On the sloping rear of a robot's base, a plate must close an opening and hold the signal socket, into which the cabinet's lead is plugged by hand. From the opening's centre, the opening is 116 by 38 mm and has M5 threads around it at x = ±54, y = ±27.5; the socket's rear body is 72 by 22 mm, and its flange, 96 by 30 and 4 thick, has holes for M3 screws at x = ±43, y = ±8.75. The shop is dusty, the rear of the socket can't be reached once the plate is on, and 500 are needed a year.

A flat plate does this job, so I cut it by laser from 3 mm S235 and paint it. At 124 by 68 mm it laps the opening by 4 mm at the ends and by 15 mm along the sides, where the M5 screws pass through 5.5 mm holes.

The window is 74 by 24 mm, 1 mm clear of the socket's body all round, and the flange covers it. As nobody can hold a nut behind the plate, the four M3 holes are tapped in the plate itself. With a pitch of 0.5 mm, 3 mm of steel gives six turns of thread, enough for a connector that is plugged by hand. The socket is thus screwed to the plate on the bench, and both go onto the base as one.

CAD program (CadQuery, mm):

```python
"""Socket plate."""

import cadquery as cq

CLEAR = {3: 3.4, 4: 4.5, 5: 5.5, 6: 6.6, 8: 9, 10: 11}

SOCKET_PLATE = (124, 68)
SOCKET_PLATE_THICK = 3
SOCKET_PLATE_SCREWS = [(u, v) for u in (-54, 54) for v in (-27.5, 27.5)]

# the signal socket
WINDOW = (74, 24)
HOLES = (86, 17.5)
SCREW = 3

window = (
    cq.Workplane("XY")
    .rect(*WINDOW)
    .extrude(SOCKET_PLATE_THICK)
    .edges("|Z")
    .fillet(2)
)

plate = (
    cq.Workplane("XY")
    .rect(*SOCKET_PLATE)
    .extrude(SOCKET_PLATE_THICK)
    .edges("|Z")
    .fillet(5)
    .cut(window)
)

plate = (
    plate.faces(">Z")
    .workplane(origin=(0, 0, SOCKET_PLATE_THICK))
    .pushPoints(SOCKET_PLATE_SCREWS)
    .hole(CLEAR[5])
)

# tapped holes for the socket's screws
plate = (
    plate.faces(">Z")
    .workplane(origin=(0, 0, SOCKET_PLATE_THICK))
    .rarray(*HOLES, 2, 2)
    .hole(SCREW)
)

result = plate
```
